Part of a cabinet's rear is closed by a fixed panel beside a door. The space is 1,019 mm wide and 680 mm high. Frame bars 40 mm deep lie below and above, and a post stands at one end; at the door's end there is nothing to hold on to. The panel should sit 1 mm behind the bars' outer face. The lower bar has a slot for M5 nuts along its top, 20 mm behind that outer face. Above, three 8 mm pins on 9 mm feet will be welded on to rise into the upper bar's slot, also 20 mm back, so provide a flat place for them; leave 2 mm of height for play. The floor sheet begins 30 mm behind the outer face. Knees and trolleys will bump it, and it is washed down. We build 100 machines a year, with one each.

The free edge beside the door is the problem: a flat 1 mm sheet would flap there. I fold all four edges inward, 28 mm deep, into a shallow tray. The upright folds stiffen the free edge, and the level ones give the lower screws and the upper pins a flat seat.

The depth comes from the floor sheet. The face is set back 1 mm, so the folds end 29 mm behind the frame's face, 1 mm short of the floor.

The tray is 1,017 x 678 mm, which leaves 1 mm at each side and 2 mm at the top when it stands on the lower bar. Three 5.5 mm holes in the lower fold, 448 mm apart and 19 mm behind the face, lie over the slot.

Washing decides for stainless steel 304. It is laser-cut and folded; the corners are relieved by 2.5 mm so that the folds don't foul each other.

CAD program (CadQuery, mm):

```python
"""Side panel."""

import cadquery as cq

CLEAR = {3: 3.4, 4: 4.5, 5: 5.5, 6: 6.6}
BAR = 40
LENGTH = 1700
BASE_Z, TABLE_Z = 100, 860
FLOOR_Z = BASE_Z + BAR
PANEL_T, PANEL_FLANGE, PANEL_RECESS, PANEL_GAP = 1, 28, 1, 1
OPENING_H = TABLE_Z - BAR - FLOOR_Z
PANEL_H = OPENING_H - 2 * PANEL_GAP
SEAM_Y = 641
SIDE_W = LENGTH - BAR - SEAM_Y - 2 * PANEL_GAP


def folded(plane, across, depth, t, length):
    """A sheet with two opposite edges folded square, its inner bend radius equal to t."""
    a, bend = across / 2, 2 * t
    return (
        cq.Workplane(plane)
        .moveTo(-a, depth)
        .lineTo(-a, bend)
        .tangentArcPoint((-a + bend, 0), relative=False)
        .lineTo(a - bend, 0)
        .tangentArcPoint((a, bend), relative=False)
        .lineTo(a, depth)
        .lineTo(a - t, depth)
        .lineTo(a - t, bend)
        .tangentArcPoint((a - bend, t), relative=False)
        .lineTo(-a + bend, t)
        .tangentArcPoint((-a + t, bend), relative=False)
        .lineTo(-a + t, depth)
        .close()
        .extrude(length / 2, both=True)
    )


def pan(width, height, depth):
    """A sheet with all four edges folded in; its show face is z = 0."""
    relief = 2 * PANEL_T + 0.5
    sides = folded("XZ", width, depth, PANEL_T, height - 2 * relief)
    ends = folded("YZ", height, depth, PANEL_T, width - 2 * relief)
    return sides.union(ends)


def panel_screws(width, pitch):
    count = round((width - 120) / pitch) + 1
    return [round((width - 120) * (k / (count - 1) - 0.5)) for k in range(count)]


def flange_spots(width):
    """Where a folded panel's flange lies over a rail's slot."""
    return [(x, BAR / 2 - PANEL_RECESS) for x in panel_screws(width, 400)]


def panel(width):
    holes = (
        cq.Workplane("XZ", origin=(0, PANEL_H / 2, 0))
        .pushPoints(flange_spots(width))
        .circle(CLEAR[5] / 2)
        .extrude(PANEL_T)
    )
    return pan(width, PANEL_H, PANEL_FLANGE).cut(holes)


result = panel(SIDE_W)
```
